- Keeps a gear on a servomotor's shaft.
- Measured from the motor's flange: the shaft is 35 across and ends at 79, with an M10 thread 24 deep in its tip.
- The gear has a 35 bore and runs on past the shaft to 116. Its end face is 49 across or more, with a 0.5 chamfer at the bore.
- The gear's other end rests on a shoulder of the shaft at 5.
- A key carries the torque; its keyway, 10 wide and 3.3 deep, runs out through the gear's end. The cap only has to keep the gear clamped on its shoulder, at up to 4,500 rpm and through hard reversals. Allow 40 kN of screw preload.
- Stay within 49 across beyond the gear's end. It runs in grease.
- In the swing drive the reducer lies just beyond: its case at 120 from the motor's flange, wherever the cap reaches over 15 mm from the shaft's axis, and its carrier at 130.5. The cap and the screw's head, 10 high, must stay clear of both.
- Three per robot, 1,500 a year.

The screw has to pull on the gear, not on the shaft's tip, so the cap must bear on the gear's end and nowhere else. A 44 mm flange, 3 mm thick, does this on the ring outside the bore's chamfer. Less the keyway, that ring has 470 mm², so 40 kN gives 85 MPa.

Below the flange a spigot of 34.9 mm centres the cap with 0.05 mm of play a side. It is 20 mm long and ends at 96, so 17 mm stay free above the shaft and it can't bottom. It also backs the screw's head, which leaves only the thin rim to check. Its shear is 40,000 / (π x 34.9 x 3) = 122 MPa, and plain C45 takes that without hardening.

But the rim also bends. Spread evenly over the ring, the load acts 2.6 mm outside the spigot: 6 x 40,000 x 2.6 / (π x 34.9 x 3²) = 632 MPa. Plain C45 yields at little over 300 MPa, so in that steel the rim would dish and the screw lose preload. A thicker flange has no room, for this one ends 1 mm short of the swing reducer's case. So the cap is of 34CrNiMo6, bought as bar that is already quenched and tempered to a yield point of at least 800 MPa. That is 1.27 times the bending stress, and the cap needs no heat treatment after turning.

An 11 mm hole clears the M10 screw. An M10 x 60 then has 20 mm of thread in the shaft. All of it is round, so it is turned from bar and drilled.

The part in OpenSCAD (millimetres):

```openscad
// Main shaft cap. z = 0 is the gear's end, 116 from the motor's flange, and +z points away from the motor.

$fn = 96;
eps = 0.5;

clearance = 11;  // for M10
cap = [44, 3, 20];  // of 34CrNiMo6, quenched and tempered to a yield point of at least 800 MPa, for the thin rim bends
shaft = 35;
edge = 0.5;

module cap_blank() {
    r0 = (shaft - 0.1) / 2;
    r1 = cap[0] / 2;
    rotate_extrude()
        polygon([
            [0, -cap[2]],
            [r0 - edge, -cap[2]],
            [r0, -cap[2] + edge],
            [r0, 0],
            [r1, 0],
            [r1, cap[1] - edge],
            [r1 - edge, cap[1]],
            [0, cap[1]]
        ]);
}

difference() {
    cap_blank();
    translate([0, 0, -cap[2] - eps])
        cylinder(d = clearance, h = cap[1] + cap[2] + 2 * eps);
}
```
